- First reduction in the drive of a pet feeder's tray. It takes a worm's motion and passes it on at a quarter of its own speed.
- It turns on a fixed steel axle of 3 mm between two faces, at z = −0.2 and z = 13.3 mm. The upper face is about 6.5 mm across.
- Worm: acetal, single start, module 0.8, pitch diameter 9.6 mm, 4,400 rpm. Its axis crosses 20.8 mm from the axle at z = 2.5 mm. The ratio is 40 to 1.
- Next wheel: acetal, 48 teeth, module 0.8, profile shift −0.3, 24 mm from the axle, z = 6.5 to 12.5 mm.
- Under that wheel stands an 11 mm boss on the same centre, up to z = 6.3 mm.
- Torque: up to 40 mN m, when the tray jams.
- Greased once, for life. 30,000 a year.

Both neighbours are acetal, so I choose PA6, which runs well against it. Wheel and pinion are one injection moulding; no joint between them has to carry the torque.

The worm wheel has 40 teeth of module 0.8 and is 5 mm wide. Its teeth are straight, so it leaves the mould without turning. The worm's 4.8° lead moves the thread only 0.2 mm to either side over that width. Contact is small, but so is the load: 40 / 16 = 2.5 N. The wheel is cored from below to a 2 mm web.

The pinion has 12 teeth, a quarter of 48. A profile shift of +0.3 avoids undercut and, with the mate's −0.3, keeps the 24 mm centres. It is 8 mm wide, so the 6 mm wheel always runs on full teeth. At 40 / 4.8 = 8.3 N the tooth root sees about 7 MPa.

The whole is 13 mm long, with 0.5 mm of end play, and the bore is 3.15 mm.

CAD program (build123d, mm):

```python
"""Worm wheel."""

from math import acos, cos, degrees, pi, radians, sin, tan
from build123d import *

def polar(radius, angle):
    return radius * cos(radians(angle)), radius * sin(radians(angle))


WALL = 2.0
DRAFT = 1.0
FINE_DRAFT = 0.6  # ribs, bosses and bores
TRAIN_M = 0.8
SPUR_TEETH = 12
SPUR_SHIFT = 0.3
WORM_WHEEL_TEETH = 40
BACKLASH = 0.1
WORM_WHEEL_W = 5
SPUR_W = 8
AXLE_D = 3


def slope(length, angle=DRAFT):
    return abs(length) * tan(radians(angle))


def peg(d, z0, z1, at=((0, 0),), draft=FINE_DRAFT, mode=Mode.ADD):
    """Round features, d across at z0, that narrow by their draft toward z1."""
    radii = (d / 2, d / 2 - tan(radians(draft)) * abs(z1 - z0))
    with Locations(*[(x, y, (z0 + z1) / 2) for x, y in at]):
        if draft:
            Cone(*radii[::1 if z1 > z0 else -1], abs(z1 - z0), mode=mode)
        else:
            Cylinder(d / 2, abs(z1 - z0), mode=mode)


def hole(d, z0, z1, at=((0, 0),), draft=0, lead=0):
    """Holes from a mouth at z0 to z1, with a lead-in chamfer."""
    peg(d, z0, z1, at, draft, Mode.SUBTRACT)
    if lead:
        peg(d + 2 * lead, z0, z0 + (lead + 0.1) * (1 if z1 > z0 else -1), at, 45, Mode.SUBTRACT)


def outline(corners):
    """A flat outline through corners (x, y) or (x, y, radius)."""
    area = sum(a[0] * b[1] - a[1] * b[0] for a, b in zip(corners, (*corners[1:], corners[0])))
    with BuildSketch() as flat:
        Polygon(*[c[:2] for c in corners[::1 if area > 0 else -1]], align=None)
        for x, y, radius in (c for c in corners if len(c) > 2):
            fillet(flat.vertices().sort_by_distance((x, y, 0))[0], radius)
    return flat.sketch


def prism(flat, z0, z1, draft=0, mode=Mode.ADD, plane=Plane.XY):
    """Extrudes a flat outline from z0 to z1; it narrows by its draft on the way."""
    extrude(plane.offset(z0) * flat, abs(z1 - z0), dir=plane.z_dir * (1 if z1 > z0 else -1), taper=draft, mode=mode)


def radial(angle):
    """The upright plane through the z axis at this bearing."""
    return Plane((0, 0, 0), (*polar(1, angle), 0), (*polar(1, angle - 90), 0))


def lathe(corners, start=0, span=360, mode=Mode.ADD):
    """Revolves an (r, z) outline about the z axis."""
    revolve(radial(start) * outline(corners), Axis.Z, span, mode=mode)


def band(r0, r1, z0, z1, start=0, span=360, draft=0, mode=Mode.ADD):
    """A ring or a sector of one, which thins by its draft from z0 to z1."""
    lean = slope(z1 - z0, draft)
    lathe(((r0, z0), (r1, z0), (r1 - lean, z1), (r0 + lean, z1)), start, span, mode)


def gear_outline(module, teeth, turn=0, shift=0, tip=1, root=1.25, thin=BACKLASH):
    """Involute teeth of 20 degrees, one of them at the bearing turn; thin comes off each tooth's thickness."""
    pitch, angle = module * teeth / 2, radians(20)
    base, r1, r0 = pitch * cos(angle), pitch + (tip + shift) * module, pitch - (root - shift) * module
    involute = lambda a: tan(a) - a
    half = lambda r: degrees((module * (pi / 2 + 2 * shift * tan(angle)) - thin) / 2 / pitch + involute(angle) - involute(acos(min(base / r, 1))))
    low = max(base, r0)
    flank = (low, (low + r1) / 2, r1)
    edges = []
    for k in range(teeth):
        at, then = turn + 360 * k / teeth, turn + 360 * (k + 1) / teeth
        up, down = [polar(r, at - half(r)) for r in flank], [polar(r, at + half(r)) for r in flank[::-1]]
        gap = [down[-1], *([polar(r0, at + half(r0)), polar(r0, then - half(r0))] if r0 < base else []), polar(low, then - half(low))]
        edges += [Edge.make_three_point_arc(*up), Edge.make_line(up[-1], down[0]), Edge.make_three_point_arc(*down), *map(Edge.make_line, gap, gap[1:])]
    return Face(Wire(edges))


rim = TRAIN_M * (WORM_WHEEL_TEETH / 2 - 1.25) - 1.8
with BuildPart() as wheel:
    prism(gear_outline(TRAIN_M, WORM_WHEEL_TEETH, 90 + 180 / WORM_WHEEL_TEETH), 0, WORM_WHEEL_W)
    band(AXLE_D / 2 + 2, rim, 0, WORM_WHEEL_W - WALL, draft=DRAFT, mode=Mode.SUBTRACT)
    prism(gear_outline(TRAIN_M, SPUR_TEETH, -90, SPUR_SHIFT), WORM_WHEEL_W, WORM_WHEEL_W + SPUR_W)
    hole(AXLE_D + 0.15, 0, WORM_WHEEL_W + SPUR_W, lead=0.3)

result = wheel.part
```
